This double gear is the second stop for torque in a small servo, and the fastest one on a fixed pin: 13,900 rpm unloaded at 6 V, 17,200 at 7.4 V. Buyers notice whine, so keep it quiet.

It spins on a hardened 1.0 mm pin. Heights start at the deck's thrust face.
- Driven by: 10 teeth, module 0.2, shift +0.35, from 0.15 to 2.45 mm, at 3.3 mm centres. Reduction 2.3.
- Drives: 45 teeth, module 0.2, shift −0.35, from 0.05 to 0.95 mm, at 5.6 mm centres. Reduction 45/11.
- The cover stops it at 2.55 mm.

All teeth are 20 degrees. At stall it carries 2.6 mN m, either way. The case is sealed and greased, −20 to 60 °C. Yearly need: 50,000.

Speed is high and torque low, so acetal fits: it runs quietly against metal and slides well on the steel pin. The worst tooth force is 2.6 mN m / 1.1 mm = 2.4 N on the small gear. Over the 0.85 mm of face that is left when the gear rises to the cover, with roots rounded to 0.1 mm and a form factor near 0.34, that is about 41 MPa at the roots, below acetal's yield of some 65, or 45 at 60 °C.

This takes both the radius and a wheel 1.2 mm thick, with which the gear rises only 0.1 mm. Sharp roots would bring the form factor down to about 0.24, and with a wheel of 1.0 mm the gear could rise 0.3 mm, which would leave 0.65 mm of face: about 76 MPa. The radius ends below the part of the flank that the big wheel touches.

Both gears are one moulding, so no joint has to carry torque. The 23-tooth wheel is 1.2 mm thick and sits above the 11-tooth pinion. The pinion is 1.25 mm long, which lifts the wheel 0.35 mm clear of the big wheel that it drives.

The wall between bore and pinion roots is only 0.4 mm, too thin to carry the weld line that a core pin would leave in it. The blank is therefore moulded solid, with its gate on the axis. Drilling the 1.03 mm bore takes the gate away and leaves 0.03 mm of running play.

The model, in FreeCAD:

```python
"""Gear 1. The origin is the middle of the wheel's underside, 1.25 above the pinion's lower end, which runs on the deck's thrust face.

z0 and z1 count from the servo's base, where the thrust face is at 14.45.
"""

import math
import FreeCAD as App
import Part
from FreeCAD import Vector


class Gear:
    def __init__(self, module, teeth, shift, z0, z1):
        self.module = module
        self.teeth = teeth
        self.shift = shift
        self.z0 = z0
        self.z1 = z1


SHIFT = 0.35
WHEEL_1 = Gear(0.2, 23, -SHIFT, 15.75, 16.95)       # so thick that the gear rises only 0.1 to the cover
PINION_1 = Gear(0.2, 11, SHIFT, 14.5, WHEEL_1.z0)
PRESSURE_ANGLE = 20
BACKLASH = 0.01
RUN_PLAY = 0.03
ROOT_FILLET = 0.1       # at the foot of the pinion's teeth


def tip_r(gear):
    return gear.module * (gear.teeth / 2 + gear.shift + 1)


def root_r(gear):
    return gear.module * (gear.teeth / 2 + gear.shift - 1.25)


FIRST_PIN_D = 1.0


def polar(r, degrees):
    return Vector(r * math.cos(math.radians(degrees)), r * math.sin(math.radians(degrees)), 0)


def line(a, b):
    return Part.LineSegment(a, b).toShape()


def arc(a, b, c):
    return Part.Arc(a, b, c).toShape()


def teeth(gear, fillet=0):
    """Involute teeth, the first one on +X."""
    angle, pitch = math.radians(PRESSURE_ANGLE), 360 / gear.teeth
    base, root, tip = gear.module * gear.teeth / 2 * math.cos(angle), root_r(gear), tip_r(gear)
    at_pitch = (math.pi / 2 + 2 * gear.shift * math.tan(angle) - BACKLASH / gear.module) / gear.teeth

    def half(r):
        roll = math.acos(min(base / r, 1))
        return math.degrees(at_pitch + math.tan(angle) - angle - math.tan(roll) + roll)

    flank = (base, (base + tip) / 2, tip)
    # the fillet's centre is at root + fillet, turned from the tooth's radial foot line
    turn = math.degrees(math.asin(fillet / (root + fillet)))
    line_r = math.sqrt((root + fillet) ** 2 - fillet ** 2)

    def root_fillet(at, side):
        middle = polar(root + fillet, at + side * turn) + polar(fillet, at + side * (225 + turn / 2))
        return arc(polar(line_r, at), middle, polar(root, at + side * turn))

    edges = []
    for at in (k * pitch for k in range(gear.teeth)):
        start, end = at - half(base), at + half(base)
        following = at + pitch - half(base)
        edges.append(line(polar(line_r, start), polar(base, start)))
        edges.append(arc(*[polar(r, at - half(r)) for r in flank]))
        edges.append(arc(polar(tip, at - half(tip)), polar(tip, at), polar(tip, at + half(tip))))
        edges.append(arc(*[polar(r, at + half(r)) for r in reversed(flank)]))
        edges.append(line(polar(base, end), polar(line_r, end)))
        if fillet:
            edges.append(root_fillet(end, 1))
        edges.append(arc(polar(root, end + turn), polar(root, at + pitch / 2), polar(root, following - turn)))
        if fillet:
            edges.append(root_fillet(following, -1))
    return Part.Face(Part.Wire(edges))


wheel_h = WHEEL_1.z1 - WHEEL_1.z0
pinion_h = PINION_1.z1 - PINION_1.z0

wheel = teeth(WHEEL_1).extrude(Vector(0, 0, wheel_h))
pinion = teeth(PINION_1, ROOT_FILLET).extrude(Vector(0, 0, pinion_h)).translated(Vector(0, 0, -pinion_h))
hole = Part.makeCylinder((FIRST_PIN_D + RUN_PLAY) / 2, wheel_h + pinion_h + 2, Vector(0, 0, -pinion_h - 1))

result = wheel.fuse(pinion).removeSplitter().cut(hole)
Part.show(result)
```
